Design the side plate of the crop feeder, a sloping box that swings about its rear shaft and carries the header. One plate for both sides; 200 a year.

Coordinates are y to the rear, z up from the ground.

- Pivot at (330, 1250), in a welded bush of 66.2 bore and 94 outside.
- Front flange's back face at y -997.
- Floor from (-1001, 580) to (400, 1082); lid from (-1001, 1005) to (240, 1436), held by three M6.
- Behind these, two sheets are rolled about the pivot and welded between the side plates: the floor's tail, 182 mm from the axis, up to (459, 1122), and a cowl, 144 mm from it, from the lid down to (452, 1326).
- Front drum's shaft at (-888, 765). It moves 20 mm further from the pivot to tension the chain, on a plate held by four M6.

The header weighs 4.7 kN, centred at y -1500 and outside one side plate, which takes 1.2 times the load. A ram lifts the floor near y -120. Swing is -9 to +17 degrees. Behind the pivot nothing may pass y 495; below it, 183 mm from the axis.

The plate works as a deep beam. At the ram the moment is 4.7 x 1.2 x 1.38 m = 7.8 kN m, and the plate is about 390 mm deep there. At 3 mm thick its modulus is 76,000 mm³, so the stress is near 100 MPa. S235 does, since floor and lid keep the edges from buckling.

The outline follows floor and lid and ends square on the flange's back. Behind the pivot it stays within 182 mm of the axis, and its corners are rounded by 40 and 60 mm, so the tail clears apron and wall at every angle.

The pivot hole is 68 mm, just larger than the bush's bore; the bush, welded round it, takes the wear. A 44 mm slot for the drum's shaft runs 20 mm along the line from the pivot.

Holes for pressed-in M6 nuts serve lid and tensioning plate, since 3 mm is too thin to tap. The plate is flat, so left and right are the same laser-cut blank.

CAD program (build123d, mm):

```python
"""Feeder side."""

import math
from build123d import *

X, Y, Z = Vector(1, 0, 0), Vector(0, 1, 0), Vector(0, 0, 1)
CUT = Mode.SUBTRACT


def side(x):
    """Sketch plane for (y, z) at x."""
    return Plane.YZ.offset(x)


def front(y):
    """Sketch plane for (x, z) at y; its normal points ahead."""
    return Plane.XZ.offset(-y)


def polar(r, degrees, centre=(0, 0)):
    return centre[0] + r * math.cos(math.radians(degrees)), centre[1] + r * math.sin(math.radians(degrees))


def facing(point, way, across=None):
    """A place whose z points along way. On a cross shaft, y points up."""
    way = Vector(way).normalized()
    return Plane(point, across or (X if abs(way.Z) > 0.99 else Z.cross(way)), way).location


def corners(points, radii, closed=False):
    """Lines through the points, each corner rounded by its radius."""
    points, turns = [Vector(p) for p in points], []
    for k, p in enumerate(points):
        if not radii[k] or not closed and k in (0, len(points) - 1):
            turns.append((p, None, p))
            continue
        back, on = (points[k - 1] - p).normalized(), (points[(k + 1) % len(points)] - p).normalized()
        half = math.acos(back.dot(on)) / 2
        reach = radii[k] / math.tan(half)
        turns.append((p + back * reach, p + (back + on).normalized() * (radii[k] / math.sin(half) - radii[k]), p + on * reach))
    edges = []
    for k, (start, middle, end) in enumerate(turns):
        if middle is not None:
            edges.append(Edge.make_three_point_arc(start, middle, end))
        if (closed or k < len(turns) - 1) and (turns[(k + 1) % len(turns)][0] - end).length > 1e-6:
            edges.append(Edge.make_line(end, turns[(k + 1) % len(turns)][0]))
    return edges


def sketch(plane, points):
    """A closed outline of (u, v) or (u, v, corner radius) on a plane."""
    return Face(Wire(corners([plane.from_local_coords(p[:2]) for p in points], [p[2] if len(p) > 2 else 0 for p in points], True)))


def plate(plane, points, t, mode=Mode.ADD):
    extrude(sketch(plane, points), abs(t), dir=plane.z_dir * math.copysign(1, t), mode=mode)


def discs(plane, centres, d, t, mode=Mode.ADD):
    faces = [Face(Wire.make_circle(d / 2, Plane(plane.from_local_coords(c[:2]), plane.x_dir, plane.z_dir))) for c in centres]
    extrude(faces, abs(t), dir=plane.z_dir * math.copysign(1, t), mode=mode)


def strands(wheels, grow=0):
    """The straight runs of a band round wheels (u, v, r) that are listed anticlockwise: start, end and outward normal of each.

    A wheel that lies on the band's back has a negative radius.
    """
    runs = []
    for a, b in zip(wheels, wheels[1:] + wheels[:1]):
        span = Vector(b[0] - a[0], b[1] - a[1])
        out = span.normalized().rotate(Axis.Z, -math.degrees(math.acos((a[2] - b[2]) / span.length)))
        runs.append((Vector(a[:2]) + out * (a[2] + grow), Vector(b[:2]) + out * (b[2] + grow), out))
    return runs


def loop(plane, wheels, grow=0):
    """The closed line of that band."""
    runs, edges = strands(wheels, grow), []
    for (start, end, out), (again, _, next_out), wheel in zip(runs, runs[1:] + runs[:1], wheels[1:] + wheels[:1]):
        half = math.degrees(math.atan2(out.cross(next_out).Z, out.dot(next_out))) % 360 / 2 - 180 * (wheel[2] < 0)
        middle = Vector(wheel[:2]) + out.rotate(Axis.Z, half) * (wheel[2] + grow)
        start, end, middle, again = (plane.from_local_coords(p) for p in (start, end, middle, again))
        edges += [Edge.make_line(start, end), Edge.make_three_point_arc(end, middle, again)]
    return Wire(edges)


NUT_HOLE = {6: 8.7, 8: 10.5, 12: 17}
PAD_T = 12
TAKE_UP = 20
TAKE_UP_HOLES = [(u, v) for u in (-66, 66) for v in (-35, 35 + TAKE_UP)]


def take_up_holes(seat, t):
    """In the wall under a take-up plate."""
    slot(Plane(seat), (0, 0), (0, TAKE_UP), 44, -t)
    discs(Plane(seat), TAKE_UP_HOLES, NUT_HOLE[6], -t, CUT)


def slot(plane, a, b, d, t):
    extrude(Face(loop(plane, [(*tuple(p)[:2], d / 2) for p in (a, b)])), abs(t), dir=plane.z_dir * math.copysign(1, t), mode=CUT)


FEED = (330, 1250)
BUSH_BORE = 66
FEEDER_X0, FEEDER_X1, FEEDER_T = 100, 650, 3
HEADER_BACK, MOUTH_Z = -1019, 580  # the header's back, and the height at which the feeder's floor begins
FLANGE_Y = HEADER_BACK + PAD_T + 6
FEEDER_FLANGE_T = 10  # the whole header hangs on this flange
FLANGE_BACK = HEADER_BACK + PAD_T + FEEDER_FLANGE_T
FEEDER_TOP, FEEDER_FLOOR = ((FLANGE_Y, 1005), (240, 1436)), ((FLANGE_Y, MOUTH_Z), (400, 1082))
DRUM = (-888, 765)
TOP_WAY = Vector(0, FEEDER_TOP[1][0] - FLANGE_Y, FEEDER_TOP[1][1] - FEEDER_TOP[0][1])
FEEDER_LID = Plane((0, *FEEDER_TOP[0]), X, X.cross(TOP_WAY))
FEEDER_LID_BOLTS = [FEEDER_LID.location * facing((x, v, -24), X * s) for s, x in ((1, FEEDER_X1 + 3), (-1, FEEDER_X0 - 3)) for v in (90, 660, 1230)]
DRUM_SEATS = [facing((x, *DRUM), X * s, (Vector(0, *DRUM) - Vector(0, *FEED)).cross(X * s)) for s, x in ((1, FEEDER_X1), (-1, FEEDER_X0))]
FLOOR_WAY = Vector(0, FEEDER_FLOOR[1][0] - FLANGE_Y, FEEDER_FLOOR[1][1] - FEEDER_FLOOR[0][1])
FLOOR = Plane((0, *FEEDER_FLOOR[0]), X, X.cross(FLOOR_WAY))
TAIL_R, TAIL_FROM, TAIL_ARC = FLOOR.to_local_coords(Vector(0, *FEED)).Z, Y.get_angle(FLOOR_WAY) - 90, 24

with BuildPart() as cheek:
    plate(side(0), [*FEEDER_FLOOR, *[polar(TAIL_R, TAIL_FROM + a, FEED) for a in (0.6 * TAIL_ARC, TAIL_ARC + 2)], (478, 1180, 40), (478, 1300, 40), (400, 1398, 60), *FEEDER_TOP[::-1]], FEEDER_T)
    split(bisect_by=front(FLANGE_BACK), keep=Keep.BOTTOM)
    discs(side(0), [FEED], BUSH_BORE + 2, FEEDER_T, CUT)
    take_up_holes(Pos(-FEEDER_X0, 0, 0) * DRUM_SEATS[1], FEEDER_T)
    discs(side(0), [(b.position.Y, b.position.Z) for b in FEEDER_LID_BOLTS[:3]], NUT_HOLE[6], FEEDER_T, CUT)

result = cheek.part
```
